A robot's forearm is driven by a rod, and this pin joins the rod to its crank. The crank's face is the datum: it has a 30 mm bore, 20 mm deep, with six M8 threads round it on a 56 mm circle. The rod's roller bearing is 30 mm in bore and 34 mm wide, centred 58 mm out from that face, and a 42 mm washer with an M10 screw holds it on from the free end. At peak torque the rod pulls 33 kN across the pin, in either direction. The robot works indoors in carton dust. 300 are needed a year.

It is a cantilever, so the root decides. Where the 38 mm collar leaves its root cone, 33 kN × 43 mm bends it to about 263 MPa. At the step to the 30 mm journal, 33 kN × 17 mm gives about 212 MPa. 42CrMo4 bears both; mild steel would yield at the collar.

- **Flange:** 72 mm across, 12 mm thick, with six M8 holes. The load's 1.9 kN m puts about 23 kN on the worst screw, less than a class 12.9 M8 is tightened to.
- **Pilot:** 30 mm across and 10 mm long. It locates the pin in the crank, so the screws needn't.
- **Collar:** it ends 41 mm out, which puts the bearing's middle at 58 mm. A 3 mm cone eases its root.
- **Journal:** it stops 0.5 mm short of the bearing's face, so the washer clamps the ring and not the pin.

Bar turning suits a round part at this volume.

The model, in build123d:

```python
"""Crank pin."""

import math
from build123d import *

PITCH = {3: 0.5, 4: 0.7, 5: 0.8, 6: 1, 8: 1.25, 10: 1.5, 12: 1.75, 16: 2, 22: 1.5}
CLEAR = {3: 3.4, 4: 4.5, 5: 5.5, 6: 6.6, 8: 9, 10: 11, 12: 13.5, 16: 17.5}
LEAD = 0.5  # lead-in chamfer of seats, spigots and shaft ends
SLIP = 0.02  # taken off a shaft or spigot that is pushed in by hand
DOWN = (Align.CENTER, Align.CENTER, Align.MAX)
CARRIER_Y = 78
B5006 = (30, 55, 34)
CRANK_T = 20
CRANK_PIN_FLANGE, CRANK_PIN_FLANGE_T, CRANK_PIN_PCD, CRANK_PIN_SCREWS, CRANK_PIN_PILOT = 72, 12, 56, 6, 30
PIN_COLLAR = 38


def polar(radius, angle):
    return radius * math.cos(math.radians(angle)), radius * math.sin(math.radians(angle))


def ring(count, pcd, first=0):
    """Evenly spaced places on a bolt circle."""
    return [polar(pcd / 2, first + 360 * k / count) for k in range(count)]


def from_above(z, spots=((0, 0),)):
    """Places for holes, or screws, that enter a face at height z from above."""
    return [Location((x, y, z)) for x, y in spots]


def half_section(*points):
    """The face to revolve about z, through points (diameter, z) or (diameter, z, chamfer)."""
    spots, outline = [Vector(p[0] / 2, 0, p[1]) for p in points], []
    for k, point in enumerate(points):
        beside = (spots[k - 1], spots[(k + 1) % len(spots)]) if len(point) > 2 else ()
        outline += [spots[k] + (other - spots[k]).normalized() * point[2] for other in beside] or [spots[k]]
    return Face(Wire.make_polygon(outline))


def drilled(places, d, depth):
    with Locations(*places):
        Cylinder(d / 2, depth, align=DOWN, mode=Mode.SUBTRACT)


def tapped(places, d, depth):
    """A blind thread, with its core hole three pitches deeper."""
    drilled(places, d, depth)
    drilled(places, tap_drill(d), depth + 3 * PITCH[d])


def tap_drill(d):
    return round(d - PITCH[d] + 0.001, 1)


CRANK_FACE = CARRIER_Y - CRANK_T  # from the crank's face to the bearing's middle

collar, pilot = CRANK_FACE - B5006[2] / 2, CRANK_PIN_PILOT - SLIP
end = collar + B5006[2] - LEAD
with BuildPart() as pin:
    revolve(half_section((0, -10), (pilot, -10, LEAD), (pilot, 0), (CRANK_PIN_FLANGE, 0, LEAD), (CRANK_PIN_FLANGE, CRANK_PIN_FLANGE_T, LEAD), (PIN_COLLAR + 3, CRANK_PIN_FLANGE_T), (PIN_COLLAR, CRANK_PIN_FLANGE_T + 3),
                         (PIN_COLLAR, collar), (B5006[0], collar), (B5006[0], end, LEAD), (0, end)), Axis.Z)
    tapped(from_above(end), 10, 22)
    drilled(from_above(CRANK_PIN_FLANGE_T, ring(CRANK_PIN_SCREWS, CRANK_PIN_PCD, 30)), CLEAR[8], CRANK_PIN_FLANGE_T)

result = pin.part
```
